Please design the body of a moored wave buoy, 1,500 a year. It floats 7.5 kg with its rim at the surface and takes a mooring pull of 1,000 N at its underside, in sun and salt.

Heights are from its flat underside. Five panels, 112 × 136 × 5 mm, face out every 72°, sloped 51°. Their lower edges lie 178.9 mm from the axis at height 168, on foam 3.3 mm thick. You hold those edges; a ring holds the upper ones.

The ring lands at height 276. It has M5 screws at radius 90.5 between the panels, and a 151.4 mm spigot, 10 mm deep, that squeezes a 150 × 4 O-ring. Electronics 109 mm across hang down to height 137.

Each panel's lead needs an M12 × 1.5 gland with a 20 mm flange and an inside nut. Underneath goes a 96 × 8 mm plate with five M6 screws at radius 36; its fittings hang 12.6 mm lower. Gloved fingers need a hold. Limit: 480 mm across.

A float that lives in water should have no seam, so I mould it rotationally in HDPE with a 9.4 mm wall. A bowl of 161 mm radius displaces about 7.3 litres below the rim with the plate fitted, which carries 7.5 kg in sea water.

At each panel's foot a lip overlaps the face by 6.5 mm; a cutter undercuts it after moulding. A hollow 66 mm wide behind the panel takes the gland. Its spot face leaves 7.9 mm of wall, about five turns of thread.

The mouth is machined to 152 mm, with a rebate of 157.4 × 5.2 mm. Against the spigot that leaves 3 mm for the 4 mm cord. The screws get blind holes for inserts, in plastic gathered round moulded pilots, so they open no leak path. A 21 mm deep well hides plate and fittings.

Three corners become handles. Their bars are 30 mm wide, so that powder can flow between the walls.

The part in build123d (millimetres):

```python
"""Hull."""

import functools
import math
from build123d import *

SIDES = 5
PITCH = 360 / SIDES
FACES = [k * PITCH for k in range(SIDES)]  # turns from the front, which faces -y
CORNERS = [a + PITCH / 2 for a in FACES]
CLOSED_CORNERS = [CORNERS[0], CORNERS[2]]
HANDLES = [a for a in CORNERS if a not in CLOSED_CORNERS]
UP = (Align.CENTER, Align.CENTER, Align.MIN)
DOWN = (Align.CENTER, Align.CENTER, Align.MAX)
WALL, ROTO_DRAFT = 9.4, 3
COAT, GATHER, CREVICE_R = 8.6, 1.03, 1.5  # the melt gathers a little over the mould's edges, and fills its crevices
BOWL_R, BOWL_Z, BOWL_BLEND = 161, 150.5, 2
RIM_FLAT, RIM_R = 194, 101
RIM_LOW, PARTING, RIM_TOP = 134.5, 156, 166
RIM_TUCK, RIM_EDGE = 6, 6
SLOPE = 51
DECK_FLAT, DECK_R, DECK_TOP_R, FOOT_BLEND = 178.5, 86, 18, 8
HULL_TOP, FACING, MOUTH_D, NECK_FLAT = 276, 1, 152, 87.5
POCKET_ROOT, POCKET_LEAN, POCKET_ANGLE, POCKET_R = 165, 20, 110, 14
POCKET_FLOOR, POCKET_BLEND, RIB_EDGE = 184, 4, 4
HANDLE_END_R, HANDLE_EDGE, HANDLE_TOP, CORNER_AT = 5, 1.5, RIM_TOP + 10, (RIM_FLAT - RIM_R) / math.cos(math.pi / SIDES)
BAR_W, BAR_BEVEL = 30, 51
GRIP_ROOT, GRIP_LEAN, GRIP_ANGLE, GRIP_R, GRIP_TOP_R = 153.5, 14, 82, 34, 8
LIP_L, LIP_FOOT, LIP_TOP, LIP_CREST, LIP_SLOPE, LIP_EDGE = 97, 162.5, 174, 7, 48, 4
LIP_END_SLOPE, LIP_END_R, LIP_END_EDGE = 65, 8, 2
LIP_HOOK = 6.5  # the lip lies flat on this much of the panel's face
NOTCH_D, NOTCH_W, NOTCH_RUN, NOTCH_PLAY = 22, 6, 92, 0.3  # the mould has no loose pieces, so a T-slot cutter undercuts the lip
CREASE_D, CREASE_L, CREASE_AT = 2, 76, (183.3, 156.6)  # the melt leaves a crease inside, behind each lip
RECESS_FLARE, RECESS_BLEND, RECESS_R, NECK_BLEND = 27, 3.6, 6, 8  # the sides flare, so that the ribs fill
HOLLOW_W, HOLLOW_BACK, HOLLOW_FLOOR, HOLLOW_R, HOLLOW_BLEND = 66, 102, 192, 14, 3  # behind each panel: room for a spanner and the lead's loop
WELL_D, WELL_DEPTH, WELL_BLEND = 102, 21, 3  # takes the ballast plate and the folded D-ring
PILOT_D, PILOT_EDGE, PILOT_SHORT = 4, 1.8, 2.5  # moulded pilots gather plastic round the blind inserts, and are drilled out
REBATE_D = 157.4
REBATE_DEPTH = 5.2
REBATE_LEAD = 0.4
PANEL_W = 112
PANEL_L = 136
PANEL_T = 5
PANEL_FLAT, PANEL_Z = 178.5, 167.6  # the line at a panel's lower edge from which its seat and lip are set out
PANEL_PLAY, PANEL_END_PLAY = 0.4, 1.1  # at the seat; the sides flare from there
SEAT_DEPTH = 7.8
PAD_FITTED = 3.3
GLAND_D = 12
GLAND_AT = 123
SPOT_D, SPOT_DEPTH, SPOT_CHAMFER = 22, 1.5, 0.3  # the washer's seat is faced square to the thread, and its rim holds the washer in
GLAND_SEAT = HOLLOW_FLOOR - SPOT_DEPTH
PLATE_SCREW_AT = 36
DRAFT = 1
RING_SCREW_AT = 90.5
PLATE_INSERT = (6, 10, 14)
RING_INSERT = (5, 7, 9.5)
PLATE_INSERT_HOLE = 8.8


def tan(angle):
    return math.tan(math.radians(angle))


def sin(angle):
    return math.sin(math.radians(angle))


def cos(angle):
    return math.cos(math.radians(angle))


def turned(angles):
    return Locations(*[Rot(0, 0, a) for a in angles])


def level(shape, z):
    """The edges that lie flat at this height."""
    return shape.edges().filter_by(lambda e: all(abs((e @ t).Z - z) < 1e-3 for t in (0, 0.4, 1)))


def pentagon(flat, radius, z):
    with BuildSketch(Plane.XY.offset(z)) as outline:
        RegularPolygon(flat, SIDES, major_radius=False, rotation=90)
        fillet(outline.vertices(), radius)
    return outline.sketch


def peg(d, start, end, draft=DRAFT):
    """A boss or core pin that is d across at start and widens toward end."""
    wide = d / 2 + abs(end - start) * tan(draft)
    with BuildPart() as pin:
        with BuildSketch(Plane.XZ):
            Polygon(*[(0, start), (d / 2, start), (wide, end), (0, end)][:: 1 if end > start else -1], align=None)
        revolve(axis=Axis.Z)
    return pin.part


PANEL_SEAT = Pos(0, -PANEL_FLAT, PANEL_Z) * Rot(SLOPE, 0, 0) * Pos(0, 0, -SEAT_DEPTH)
PANEL_FACE = PANEL_SEAT * Pos(0, 0, PAD_FITTED + PANEL_T)


def rim_section(z, inset):
    step = inset + abs(z - PARTING) * tan(RIM_TUCK if z < PARTING else ROTO_DRAFT)
    return pentagon(RIM_FLAT - step, RIM_R - step, z)


def deck_section(z, inset):
    share, step = (z - RIM_TOP) / (HULL_TOP - RIM_TOP), inset / sin(SLOPE)
    return pentagon(DECK_FLAT - (z - RIM_TOP) / tan(SLOPE) - step, DECK_R + (DECK_TOP_R - DECK_R) * share - step, z)


def bowl(inset):
    with BuildPart() as ball:
        with BuildSketch(Plane.XZ):
            with Locations((0, BOWL_Z)):
                Circle(BOWL_R - inset)
            with Locations((0, inset)):
                Rectangle(BOWL_R, RIM_LOW, align=Align.MIN, mode=Mode.INTERSECT)
        revolve(axis=Axis.Z)
    return ball.part


def vee(root, angle, radius, grow):
    tip, depth = (radius + grow) / sin(angle / 2) - radius - root, 100 / tan(angle / 2)
    with BuildSketch() as section:
        Polygon((0, tip), (-depth * tan(angle / 2), tip - depth), (depth * tan(angle / 2), tip - depth), align=None)
        fillet(section.vertices().sort_by(Axis.Y)[-1], radius + grow)
    return section.sketch


def vee_section(z, grow):
    return vee(POCKET_ROOT - (z - PARTING) * tan(POCKET_LEAN), POCKET_ANGLE, POCKET_R, grow)


def corner_groove(floor, grow):
    """The V between two ribs, leaning in toward the top."""
    with BuildPart() as groove:
        with BuildSketch(Plane.XY.offset(floor)):
            add(vee_section(floor, grow / cos(POCKET_LEAN)))
        extrude(amount=(HULL_TOP - floor) / cos(POCKET_LEAN), dir=(0, sin(POCKET_LEAN), cos(POCKET_LEAN)))
    return groove.part


def closed_pocket(grow, floor=POCKET_FLOOR, blend=POCKET_BLEND):
    with BuildPart() as pocket:
        add(corner_groove(floor - grow, grow))
        fillet(level(pocket, floor - grow).sort_by(Axis.Y)[1:], blend + grow)
    return pocket.part


def grip_section(z, grow):
    """The groove behind a handle: it leans in and narrows toward the top, and has only draft below the parting."""
    rise = max(z - PARTING, 0)
    radius = GRIP_R + (GRIP_TOP_R - GRIP_R) * rise / (HULL_TOP - PARTING)
    return vee(GRIP_ROOT - rise * tan(GRIP_LEAN), GRIP_ANGLE, radius, grow + max(PARTING - z, 0) * tan(DRAFT))


def grip_groove(grow):
    """The groove above the opening."""
    with BuildPart() as groove:
        loft([Pos(0, 0, z) * grip_section(z, grow) for z in (HANDLE_TOP, HULL_TOP)], ruled=True)
    return groove.part


def handle_section(z, grow):
    """The opening between the groove and the handle's bar, narrowest at the parting."""
    flare = abs(z - PARTING) * tan(ROTO_DRAFT if z > PARTING else DRAFT)
    bevel = max((z - PARTING) * tan(BAR_BEVEL) + grow / cos(BAR_BEVEL), (PARTING - z) * tan(DRAFT) + grow)
    round_ends = GATHER * grow if z < PARTING else grow / cos(BAR_BEVEL / 2)
    with BuildSketch(Plane.XY.offset(z)) as section:
        add(grip_section(z, GATHER * grow if z > PARTING else grow))
        with Locations((0, -CORNER_AT)):
            Circle(RIM_R - BAR_W + bevel, mode=Mode.INTERSECT)
        fillet([section.vertices().sort_by(Axis.X)[k] for k in (0, -1)], HANDLE_END_R + flare + round_ends)
    return section.sketch


def handle_opening(grow):
    waist = PARTING - grow * (1 / cos(BAR_BEVEL) - 1) / (tan(BAR_BEVEL) + tan(DRAFT))
    with BuildPart() as opening:
        loft([handle_section(z, grow) for z in sorted({RIM_LOW / 2, waist, PARTING, HANDLE_TOP})], ruled=True)
    return opening.part


def panel_recess(grow):
    depth, sections = 20, []
    for rise in (-grow, depth):
        side = PANEL_PLAY + GATHER * grow / cos(RECESS_FLARE) + rise * tan(RECESS_FLARE)
        with BuildSketch(Plane(PANEL_SEAT).offset(rise)) as section:
            with Locations((0, -PANEL_END_PLAY - grow - rise * tan(ROTO_DRAFT))):
                RectangleRounded(PANEL_W + 2 * side, PANEL_L + 50, RECESS_R + side - PANEL_PLAY, align=(Align.CENTER, Align.MIN))
        sections.append(section.sketch)
    with BuildPart() as recess:
        loft(sections, ruled=True)
        split(bisect_by=Plane(Pos(0, grow - NECK_FLAT, HULL_TOP) * Rot(90 - ROTO_DRAFT, 0, 0)))
        fillet(recess.edges().filter_by(Axis.X).sort_by(Axis.Z)[2], NECK_BLEND + grow)
        seat = recess.faces().sort_by(PANEL_SEAT.z_axis)[0]
        fillet(seat.edges().sort_by(Axis.Z)[:-1], RECESS_BLEND + min(grow, COAT))
    return recess.part


def gland_hollow(grow):
    with BuildPart() as hollow:
        with BuildSketch(Plane.XY.offset(HOLLOW_FLOOR - grow)):
            with Locations((0, grow - HOLLOW_BACK)):
                RectangleRounded(HOLLOW_W + 2 * grow, 70, HOLLOW_R + grow, align=(Align.CENTER, Align.MAX))
        extrude(amount=HULL_TOP - HOLLOW_FLOOR, taper=-ROTO_DRAFT)
        fillet(level(hollow, HOLLOW_FLOOR - grow), HOLLOW_BLEND + grow)
    return hollow.part


def panel_lip():
    """The ridge that catches a panel's lower edge."""
    back, low = (PANEL_FACE * Pos(0, LIP_HOOK)).position.Y, LIP_FOOT
    rise = LIP_TOP - low
    with BuildPart() as lip:
        with BuildSketch(Plane.YZ) as section:
            Polygon((back + rise * tan(DRAFT), low), (back, LIP_TOP), (back - LIP_CREST, LIP_TOP), (back - LIP_CREST - rise / tan(LIP_SLOPE), low), align=None)
            fillet(section.vertices().group_by(Axis.Y)[-1].sort_by(Axis.X)[0], LIP_EDGE)
        extrude(amount=LIP_L / 2, both=True)
        with BuildSketch(Plane.XZ) as front:
            with Locations((0, low)):
                Trapezoid(LIP_L, rise + 0.5, LIP_END_SLOPE, align=(Align.CENTER, Align.MIN))
            fillet(front.vertices().group_by(Axis.Y)[-1], LIP_END_R)
        extrude(amount=RIM_FLAT, mode=Mode.INTERSECT)
        fillet(lip.edges(Select.NEW).filter_by(lambda e: e.center().Y < back - 1 and e.center().Z > RIM_TOP), LIP_END_EDGE)
    return lip.part


NOTCH_Y = NOTCH_D / 2 - NOTCH_PLAY  # the cutter's path, up the slope from the panel's lower edge


def lip_notch():
    """Milled under the lip: its roof lies flat on the panel's face, and its back stops the panel's end."""
    with BuildPart() as notch:
        with BuildSketch(Plane(PANEL_FACE)):
            with Locations((0, NOTCH_Y)):
                SlotCenterToCenter(NOTCH_RUN, NOTCH_D)
        extrude(amount=-NOTCH_W)
    return notch.part


def gland_hole():
    """A spot face, and the tapped hole with its chamfer."""
    with BuildPart() as hole:
        Cylinder(SPOT_D / 2, 2 * SPOT_DEPTH, align=UP)
        Cone(GLAND_D / 2, GLAND_D / 2 + SPOT_CHAMFER, SPOT_CHAMFER, align=DOWN)
        Cylinder(GLAND_D / 2, 2 * WALL, align=DOWN)
    return hole.part


def mould_peg(d, root, tip, edge, grow):
    """A drafted peg of the mould with a rounded tip, or the plastic that melts onto it."""
    with BuildPart() as pin:
        end = tip + math.copysign(grow, tip - root)
        add(peg(d + 2 * grow, end, root))
        fillet(level(pin, end), edge + grow)
    return pin.part


def mould_pegs(grow):
    """The well for the ballast plate, and the pilots of all inserts."""
    with BuildPart() as pegs:
        add(mould_peg(WELL_D, -1, WELL_DEPTH, WELL_BLEND, grow))
        with turned(FACES), Locations((0, -PLATE_SCREW_AT)):
            add(mould_peg(PILOT_D, WELL_DEPTH - 1, PLATE_HOLE_END, PILOT_EDGE, GATHER * grow))
        with turned(CORNERS), Locations((0, -RING_SCREW_AT)):
            add(mould_peg(PILOT_D, HULL_TOP + FACING + 1, RING_HOLE_END + PILOT_SHORT, PILOT_EDGE, GATHER * grow))
    return pegs.part


RING_HOLE_END = HULL_TOP - RING_INSERT[2] - 1
PLATE_HOLE_END = WELL_DEPTH + PLATE_INSERT[2] + 1


@functools.cache
def hull_skin():
    """The outside, as it leaves the mould."""
    with BuildPart() as skin:
        loft([rim_section(z, 0) for z in (RIM_LOW, PARTING, RIM_TOP)], ruled=True)
        fillet(level(skin, RIM_LOW) + level(skin, RIM_TOP), RIM_EDGE)
        loft([deck_section(PARTING, 0), deck_section(HULL_TOP + FACING + RIB_EDGE, 0)], ruled=True)
        fillet(skin.edges(Select.NEW), FOOT_BLEND)
        add(bowl(0))
        fillet(level(skin, RIM_LOW).filter_by(lambda e: e.is_closed), BOWL_BLEND)
        with turned(CLOSED_CORNERS):
            add(closed_pocket(0), mode=Mode.SUBTRACT)
        fillet(skin.edges(Select.NEW), RIB_EDGE)
        with turned(HANDLES):
            add(handle_opening(0) + grip_groove(0), mode=Mode.SUBTRACT)
        cut = skin.edges(Select.NEW)
        fillet(cut.filter_by(lambda e: e.center().Z > RIM_TOP), RIB_EDGE)
        fillet(skin.edges().filter_by(lambda e: e in cut and e.center().Z < RIM_LOW + 0.1), HANDLE_EDGE)
        with turned(FACES):
            add(panel_recess(0), mode=Mode.SUBTRACT)
        fillet(skin.edges(Select.NEW), RIB_EDGE)
        split(bisect_by=Plane.XY.offset(HULL_TOP + FACING), keep=Keep.BOTTOM)
        with turned(FACES):
            add(gland_hollow(0), mode=Mode.SUBTRACT)
            add(panel_lip())
        add(mould_pegs(0), mode=Mode.SUBTRACT)
        fillet(level(skin, 0).sort_by(SortBy.RADIUS)[0], RIB_EDGE)
    return skin.part


@functools.cache
def hull_room():
    """The inside, one wall from every face of the mould."""
    low, top = RIM_LOW + WALL, RIM_TOP - WALL / GATHER
    with BuildPart() as room:
        loft([rim_section(z, WALL) for z in (low, top)], ruled=True)
        fillet(level(room, low) + level(room, top), CREVICE_R)
        loft([deck_section(top, WALL), deck_section(HULL_TOP + FACING - WALL, WALL)], ruled=True)
        fillet(room.faces().filter_by(Plane.XY).sort_by(Axis.Z)[1].inner_wires()[0].edges(), FOOT_BLEND + COAT)
        add(bowl(WALL))
        fillet(level(room, low).filter_by(lambda e: e.is_closed), BOWL_BLEND + COAT)
        with turned(CLOSED_CORNERS):
            add(closed_pocket(WALL), mode=Mode.SUBTRACT)
        with turned(HANDLES):
            add(handle_opening(WALL) + grip_groove(GATHER * WALL), mode=Mode.SUBTRACT)
        with turned(FACES):
            add(panel_recess(WALL), mode=Mode.SUBTRACT)
            add(gland_hollow(WALL), mode=Mode.SUBTRACT)
        with turned(FACES), Locations((0, -CREASE_AT[0], CREASE_AT[1])):
            Cylinder(CREASE_D / 2, CREASE_L, rotation=(0, 90, 0))
        add(mould_pegs(WALL), mode=Mode.SUBTRACT)
        fillet(room.edges().sort_by(Axis.Z)[0], CREVICE_R)
    return room.part


with BuildPart() as hull:
    add(hull_skin())
    add(hull_room(), mode=Mode.SUBTRACT)
    split(bisect_by=Plane.XY.offset(HULL_TOP), keep=Keep.BOTTOM)  # faced for the ring
    with Locations((0, 0, HULL_TOP)):
        Cylinder(MOUTH_D / 2, 2 * WALL, align=DOWN, mode=Mode.SUBTRACT)
        Cylinder(REBATE_D / 2, REBATE_DEPTH, align=DOWN, mode=Mode.SUBTRACT)
        Cone(REBATE_D / 2, REBATE_D / 2 + REBATE_LEAD, REBATE_LEAD, align=DOWN, mode=Mode.SUBTRACT)
    with turned(FACES):
        add(lip_notch(), mode=Mode.SUBTRACT)
    with turned(FACES), Locations((0, -GLAND_AT, GLAND_SEAT)):
        add(gland_hole(), mode=Mode.SUBTRACT)
    with turned(CORNERS), Locations((0, -RING_SCREW_AT, HULL_TOP)):
        Cylinder(RING_INSERT[1] / 2, HULL_TOP - RING_HOLE_END, align=DOWN, mode=Mode.SUBTRACT)
    with turned(FACES), Locations((0, -PLATE_SCREW_AT, WELL_DEPTH)):
        Cylinder(PLATE_INSERT_HOLE / 2, PLATE_HOLE_END - WELL_DEPTH, align=UP, mode=Mode.SUBTRACT)
        with Locations((0, 0, PLATE_HOLE_END - WELL_DEPTH)):
            Cone(PLATE_INSERT_HOLE / 2, 0, PLATE_INSERT_HOLE / 2 / tan(59), align=UP, mode=Mode.SUBTRACT)

result = hull.part
```
